A survey boat's hydrogen cylinder and fuel cell share one sheet-metal box, 617 mm wide inside. Two identical supports, 300 mm apart, carry both. Heights count from the box's floor, y from its middle.

The cylinder is 190 mm thick and weighs 8.3 kg with its valve. Its axis is at y 165, 128 mm up, and it rests on rubber 3 mm thick that should be squeezed by 0.5. On each support a steel strap 15 mm wide, drawn tight with 400 N, pulls it down at both ends; the strap's feet are screwed down at y 55 and 275, 100 mm up. The fuel cell's tray is screwed down at y −185 and −65, also 100 mm up, so that its exhaust runs downhill.

Screws of 4.8 mm come up through the floor at y ±70 and ±260. Waves shake everything at 3 g; separate chocks on the floor stop the cylinder lengthwise. The air is damp and salty. Ten a year.

At 3 g the cylinder presses with 8.3 x 9.81 x 3 = 244 N, about half on each support, and the strap adds as much as 800 N there, 400 at each end. That is little for a solid plate on edge, so shape matters more than strength.

I mill the support from 15 mm PVC plate. It doesn't corrode, is as wide as the strap, and holds tapping screws in its edges, so no nuts or inserts are needed. Ten a year come straight from the plate without tooling.

A rail 30 mm high spans the floor and ties cradle and tray posts together, which fixes their heights to each other. The cradle is 244 mm wide and 100 high. Its hollow has a radius of 97.5 mm: the cylinder's 95, plus 3 of rubber, less the 0.5 of squeeze. About 30 mm of plastic stays under it, and a land on each side takes the strap's feet.

Two posts, 22 mm wide, carry the tray. All screw holes are 3.8 mm and 20 deep.

The part in build123d (millimetres):

```python
"""Saddle."""

from functools import cache
from build123d import *

CYLINDER_D = 190
CYLINDER_AT = (-50, 165)
CYLINDER_Z = 128
SADDLE_XS, SADDLE_T, SADDLE_L, RAIL_H, SADDLE_H, SADDLE_W, LINER_T = (-170, 130), 15, 560, 30, 100, 244, 3
SADDLE_SCREWS = (-260, -70, 70, 260)
STRAP_REACH = 110
LINER_SQUEEZE = 0.5
TRAY_AT = (sum(SADDLE_XS) / 2, -125)
POST_W = 22
TRAY_SCREWS = [(x - TRAY_AT[0], y) for x in SADDLE_XS for y in (-60, 60)]
DOWN = (Align.CENTER, Align.CENTER, Align.MAX)


def holes(d, deep, places):
    """Holes that run down the z of each place."""
    with Locations(*places):
        Cylinder(d / 2, deep, align=DOWN, mode=Mode.SUBTRACT)


STRAP_SCREWS = [CYLINDER_AT[1] + side * STRAP_REACH for side in (-1, 1)]
TRAY_YS = sorted({TRAY_AT[1] + y for _, y in TRAY_SCREWS})
SADDLE_PILOT, SADDLE_PILOT_L = 3.8, 20
SADDLE_PILOTS = [Pos(x, y, 0) * Rot(turn, 0, 0) for xs, y, turn in ((SADDLE_SCREWS, 0, 90), (STRAP_SCREWS, SADDLE_H, -90), (TRAY_YS, SADDLE_H, -90)) for x in xs]


@cache
def make_saddle():
    """A cradle for the cylinder and two posts for the fuel cell's tray, on a rail that spans the floor. x runs across the box, y up."""
    a, b = CYLINDER_AT[1] - SADDLE_W / 2, CYLINDER_AT[1] + SADDLE_W / 2
    with BuildPart() as saddle:
        with BuildSketch() as outline:
            Polygon((-SADDLE_L / 2, 0), (b, 0), (b, SADDLE_H), (a, SADDLE_H), (a, RAIL_H), (-SADDLE_L / 2, RAIL_H), align=None)
            with Locations(*[(y, SADDLE_H / 2) for y in TRAY_YS]):
                Rectangle(POST_W, SADDLE_H)
            fillet([v for v in outline.vertices() if abs(v.Y - RAIL_H) < 0.1 and v.X > 1 - SADDLE_L / 2], 10)
            with Locations((CYLINDER_AT[1], CYLINDER_Z)):
                Circle(CYLINDER_D / 2 + LINER_T - LINER_SQUEEZE, mode=Mode.SUBTRACT)
        extrude(amount=SADDLE_T / 2, both=True)
        holes(SADDLE_PILOT, SADDLE_PILOT_L, SADDLE_PILOTS)
    return saddle.part


result = make_saddle()
```
